- The part joins a rock breaker's fixed pedestal to the slewing ring that carries the arm.
- Below it stands a drum, 620 mm outside and 596 mm inside, on the same axis.
- On top sits the ring's inner race, 564 mm outside. Its tooth roots lie on 462 mm.
- Eighteen M16 screws on a 510 mm circle come down through the race and reach 28 mm below its face.
- A pinion turns inside the race, 3 mm above the seat's plane. A moving stop circles outside, at 337 mm radius, and meets a fixed one that is welded under the part.
- Loads are 62 kN m of overturning and, at peak, 33.5 kN m of slewing torque.
- The race needs a flat seat after all welding is done.
- It stands outdoors, in dust and rain. 60 are needed a year.

The seat has to be flat, weldable to the drum and thick enough to hold threads. I cut a ring from 25 mm S355 plate by laser. Welding will warp it, so its top is faced afterwards and 23 mm remain.

The overturning moment loads the worst screw with 4 × 62 / (18 × 0.51) = 27 kN. The holes are tapped M16 right through, which gives 23 mm of thread, 1.4 diameters, and lets the screws' ends pass.

The outside is 640 mm. That leaves a 10 mm ledge round the drum for the fillet weld and 17 mm to the moving stop. The bore is 450 mm: it supports the race in to its tooth roots and keeps 30 mm of plate between the screws' centres and the edge.

CAD program (CadQuery, mm):

```python
"""Ring seat, as faced after welding. z = 0 is its underside, on the drum; the race sits at z = 23."""

import cadquery as cq

PLATE = 25  # thickness of the plate before facing
SEAT_D, SEAT_ID, FACING = 640, 450, 2  # outside, bore, and what is faced off the top after welding
RING_BOLTS = 18
INNER_BOLT_R = 255

seat = (
    cq.Workplane("XY")
    .circle(SEAT_D / 2)
    .circle(SEAT_ID / 2)
    .extrude(PLATE - FACING)
    .faces(">Z")
    .workplane(origin=(0, 0, 0))
    .polarArray(INNER_BOLT_R, 0, 360, RING_BOLTS)
    .hole(16)
)

result = seat
```
